- Covers a round hand hole in the underside of a robot's swinging arm. Two holes per arm, so 2,000 covers a year.
- Hole: 56 mm across.
- Seat around it: a recess 77 mm across and 2 mm deep.
- Threads: four M3 on a 66 mm circle, evenly spaced.
- The arm sweeps close above fixed parts, so nothing may stand more than 2 mm out of its underside.
- Cleanroom air; no load. Every gram is swung with the arm.

The 2 mm recess sets a 2 mm sheet: the disc ends flush, and only low M3 button heads, 1.65 mm high, stand out. I choose 5052 aluminium: the disc weighs 4,500 mm² × 2 mm × 2.7 g/cm³ = 24 g, where steel would add about 46 g a disc, so 93 g to the moving arm with its two covers.

At 76 mm across it has 0.5 mm of play all round in its seat and overlaps the hole by 10 mm. Four 3.4 mm holes on the 66 mm circle take M3 screws. They leave 3.3 mm of metal to the rim.

It is symmetrical, so it fits in any of four positions and either way up. Laser cutting needs no tool, tumbling takes off the burr, and powder coat matches the arm.

CAD program (OpenSCAD, mm):

```openscad
// Access cap.

$fn = 96;

CLEAR_M3 = 3.4;
SHEET = 2;  // the disc's thickness, equal to the seat's depth

CAP_D = 76;
CAP_PCD = 66;

eps = 0.01;

// Places its children at count points on a pitch circle.
module circle_of(pcd, count, start = 0) {
    for (k = [0 : count - 1])
        rotate([0, 0, start + 360 * k / count])
            translate([pcd / 2, 0, 0])
                children();
}

module access_cap() {
    difference() {
        cylinder(d = CAP_D, h = SHEET, $fn = 192);
        translate([0, 0, -eps])
            circle_of(CAP_PCD, 4, 45)
                cylinder(d = CLEAR_M3, h = SHEET + 2 * eps);
    }
}

access_cap();
```
